This is the hinged cover of a slide box.

Datum: centre of the base's rim plane; the rim is 208 x 162 mm, corners R3.
- Slides stand 8 mm above the rim and reach 78.6 mm back.
- A 0.3 mm index card is glued inside and must clear the slides by 1 mm.
- Hinges: axis 84 mm back, 3 mm up. Base knuckles 12.5 mm long and 6 mm high, centred 84.5 mm left and right. Pins 2.0 mm, 2.2 mm over their knurl, 24 mm long; the lid turns on them.
- Steel loop: pivots 84.8 mm forward, 12 mm down. Its window is 13.8 mm wide. Shut, the window's curled upper edge (R1.25, 12 mm wide) is centred 83.85 mm forward, 5.54 mm up, and its tail rests 83 mm forward. It should stretch about 0.4 mm as it snaps shut, then hold 45 N.
- The box above has corner feet 1 mm high, 180.2 x 134.2 mm outside, and puts 15 N on each corner.

It also needs a label space. 20,000 a year.

An ABS injection moulding with 2 mm walls gives the hinge, keeper and stacking ribs in one piece.

- **Ceiling:** 9.5 mm above the rim, which leaves 1.2 mm between card and slides.
- **Skirt:** a square inner edge would swing 5.8 mm from the hinge axis, but the glass is 5.4 mm away. The bevel leaves a 1 mm land that swings at 5.0 mm.
- **Hinges:** 13.2 mm notches give the base knuckles 0.35 mm of play a side. The 2.3 mm bores pass the knurl.
- **Keeper:** a nose 13 mm wide with an R2.5 crest between 24 degree ramps. The curl comes to rest 22 degrees behind the crest, so a pull draws it in. The nose is cored from below, to keep its walls near 2 mm.
- **Top:** four L-shaped ribs, 1.5 mm high, surround the feet with about 0.5 mm of play a side and carry the box above. A low bead, 98.5 x 29 mm over its outside, frames the label.

CAD program (CadQuery, mm):

```python
"""Lid."""

import math
import cadquery as cq

LENGTH, WIDTH, CORNER = 208, 162, 3  # at the rim
RIM, LID_H = 47, 11.5  # height of the rim over the bench, and of the lid over the rim
WALL, EDGE_R, INNER_R = 2, 1.5, 0.5
DRAFT = 1
CEILING = LID_H - WALL
LID_RIM_W, LID_BEVEL = 1, 18  # the skirt is bevelled inside, to swing clear of the slides' corners
STACK_X, STACK_Y, STACK_R = 94.3, 71.3, 7  # outside of the stacking ribs
STACK_LEG, STACK_W, STACK_H = 20.3, 3.8, 1.5
LABEL_L, LABEL_W, LABEL_R = 98.5, 29, 6.5
BEAD_W, BEAD_H = 2.2, 0.8
LINE_X, LINE_W, LINE_H = -24.5, 0.6, 0.3
HINGE_X, HINGE_Y, KNUCKLE_R = 84.5, 84, 3
KNUCKLE_L, HINGE_L, HINGE_PLAY = 12.5, 26.5, 0.35
NOTCH_L, NOTCH_H = KNUCKLE_L + 2 * HINGE_PLAY, 2 * KNUCKLE_R + HINGE_PLAY
PIN_FREE = 2.3
PAD_W, PAD_H, PAD_R = 36, 8.3, 0.8
PAD_Y = -WIDTH / 2 - 2
SEAT_Y = -WIDTH / 2 - 1
LEDGE_H = 2
HOUSING_H = 12.2
HOUSING_Z = RIM - LEDGE_H - HOUSING_H
PIVOT_OUT, PIVOT_UP = 2.8, 2.2  # from the seat and from the housing's lower edge
PIVOT_Y, PIVOT_Z = SEAT_Y - PIVOT_OUT, HOUSING_Z + PIVOT_UP
LOOP_T = 0.5
BAR_L, BAR_LEAN = 1.5, 33
BOW_R, BOW_TURN, SHIN_L = 13, 56, 4.9
CURL_R = 1
CURL_OUTER = CURL_R + LOOP_T / 2
PIVOT = cq.Location((0, PIVOT_Y, PIVOT_Z))
BAR = cq.Location((0, 0, 0), (1, 0, 0), BAR_LEAN)
SILL = BAR * cq.Location((0, BOW_R, BAR_L), (1, 0, 0), -BOW_TURN) * cq.Location((0, -BOW_R, SHIN_L))  # the window's upper edge
CURL = cq.Vector(*(PIVOT * SILL * cq.Location((0, CURL_R, 0))).toTuple()[0])  # its centre
KEEPER_W, KEEPER_OUT, KEEPER_R, KEEPER_EDGE = 13, 4.2, 2.2, 1
KEEPER_WALL = 2  # cored from below
CREST_R, RAMP = 2.5, 24
BITE_ANGLE, BITE_GRIP = 22, 0.15  # where the curl bears behind the crest, and how far the shut loop is stretched
BITE_DIR = cq.Vector(0, math.sin(math.radians(BITE_ANGLE)), math.cos(math.radians(BITE_ANGLE)))
BITE = CURL - BITE_DIR * (CURL_OUTER - BITE_GRIP)
CREST = BITE - BITE_DIR * CREST_R  # its centre


def rounded(length, width, radius):
    """A rectangle with rounded corners."""
    return cq.Sketch().rect(length, width).vertices().fillet(radius)


def corner_ribs():
    """Four L-shaped stacking ribs on top of the lid."""
    x, y = STACK_X, STACK_Y
    rib = (
        cq.Workplane("XY", origin=(0, 0, LID_H))
        .moveTo(x, y - STACK_LEG)
        .lineTo(x, y - STACK_R)
        .tangentArcPoint((x - STACK_R, y), relative=False)
        .lineTo(x - STACK_LEG, y)
        .lineTo(x - STACK_LEG, y - STACK_W)
        .lineTo(x - STACK_R, y - STACK_W)
        .tangentArcPoint((x - STACK_W, y - STACK_R), relative=False)
        .lineTo(x - STACK_W, y - STACK_LEG)
        .close()
        .extrude(STACK_H, taper=5 * DRAFT)
        .faces(">Z").edges().fillet(STACK_H / 3)
    )
    return rib.mirror("YZ", union=True).mirror("XZ", union=True)


def knuckle(length):
    """A hinge block that stands on the rim plane, from the rear wall's inside to behind the pin."""
    inside = WIDTH / 2 - WALL
    outside = HINGE_Y + KNUCKLE_R
    return (
        cq.Workplane("XY")
        .moveTo(0, (inside + outside) / 2)
        .rect(length, outside - inside)
        .extrude(2 * KNUCKLE_R, taper=DRAFT)
        .faces(">Y").edges("|X").fillet(KNUCKLE_R - 0.1)
    )


def keeper():
    """The pad on the lid's front, with the nose that the loop snaps over."""
    plan = cq.Sketch().rect(KEEPER_W, KEEPER_OUT + WALL).vertices("<Y").fillet(KEEPER_R)
    crest_z = CREST.z - RIM
    ridge = crest_z + CREST_R / math.cos(math.radians(RAMP))
    run = PAD_W / 2
    foot = ridge - run * math.tan(math.radians(RAMP))
    ramps = (
        cq.Workplane("YZ")
        .polyline([(CREST.y - run, foot), (CREST.y + run, foot), (CREST.y, ridge)])
        .close()
        .extrude(KEEPER_W, both=True)
    )
    nose = (
        cq.Workplane("XY", origin=(0, PAD_Y + (WALL - KEEPER_OUT) / 2, 0))
        .placeSketch(plan)
        .extrude(PAD_H, taper=DRAFT)
        .intersect(ramps)
        .edges(">Z").fillet(CREST_R)
    )
    # the rounding runs on around the nose
    crest_end = (-KEEPER_W / 2, CREST.y, crest_z + CREST_R)
    nose = nose.edges(cq.selectors.NearestToPointSelector(crest_end)).fillet(KEEPER_EDGE)

    depth = -PAD_Y - WIDTH / 2 + WALL / 2
    pad = (
        cq.Workplane("XY")
        .moveTo(0, PAD_Y + depth / 2)
        .rect(PAD_W, depth)
        .extrude(PAD_H, taper=DRAFT)
        .edges()
        .filter(lambda e: e.Center().z > 0.1 and e.Center().y < -WIDTH / 2)
        .fillet(PAD_R)
    )
    return pad.union(nose)


lid = (
    cq.Workplane("XY")
    .placeSketch(rounded(LENGTH, WIDTH, CORNER))
    .extrude(LID_H, taper=DRAFT)
    .faces(">Z").edges().fillet(EDGE_R)
)
for x in (-HINGE_X, HINGE_X):
    lid = lid.union(knuckle(HINGE_L).translate((x, 0, 0)))
lid = lid.union(keeper())

cavity = (
    cq.Workplane("XY")
    .placeSketch(rounded(LENGTH - 2 * WALL, WIDTH - 2 * WALL, CORNER - WALL))
    .extrude(CEILING, taper=DRAFT)
)
lid = (
    lid.cut(cavity)
    .edges()
    .filter(lambda e: abs(e.Center().z - CEILING) < 0.01)
    .fillet(INNER_R)
)
bevel = (
    cq.Workplane("XY")
    .placeSketch(rounded(LENGTH - 2 * LID_RIM_W, WIDTH - 2 * LID_RIM_W, CORNER - LID_RIM_W))
    .extrude(CEILING / 2, taper=LID_BEVEL)
)
lid = lid.cut(bevel)

core_w = KEEPER_OUT + WALL - KEEPER_WALL
core = (
    cq.Workplane("XY", origin=(0, PAD_Y - KEEPER_OUT + KEEPER_WALL + core_w / 2, 0))
    .placeSketch(rounded(KEEPER_W - 2 * KEEPER_WALL, core_w, INNER_R))
    .extrude(BITE.z - RIM - WALL, taper=DRAFT)
)
lid = lid.cut(core)

# notches for the base's knuckles, and pin bores
notches = (
    cq.Workplane("XY")
    .pushPoints([(-HINGE_X, HINGE_Y), (HINGE_X, HINGE_Y)])
    .rect(NOTCH_L, 4 * KNUCKLE_R)
    .extrude(NOTCH_H, taper=DRAFT)
)
bores = (
    cq.Workplane("YZ")
    .moveTo(HINGE_Y, KNUCKLE_R)
    .circle(PIN_FREE / 2)
    .extrude(LENGTH / 2, both=True)
)
lid = lid.cut(notches).cut(bores)

# stacking ribs, label frame and its dividing line
top = (0, 0, LID_H)
window = (
    cq.Workplane("XY", origin=top)
    .placeSketch(rounded(LABEL_L - 2 * BEAD_W, LABEL_W - 2 * BEAD_W, LABEL_R - BEAD_W))
    .extrude(BEAD_H)
)
frame = (
    cq.Workplane("XY", origin=top)
    .placeSketch(rounded(LABEL_L, LABEL_W, LABEL_R))
    .extrude(BEAD_H)
    .cut(window)
    .faces(">Z").edges().fillet(0.75 * BEAD_H)
)
line = (
    cq.Workplane("XY", origin=top)
    .moveTo(LINE_X, 0)
    .rect(LINE_W, LABEL_W - BEAD_W)
    .extrude(LINE_H)
)
lid = lid.union(corner_ribs()).union(frame).union(line)

result = lid
```
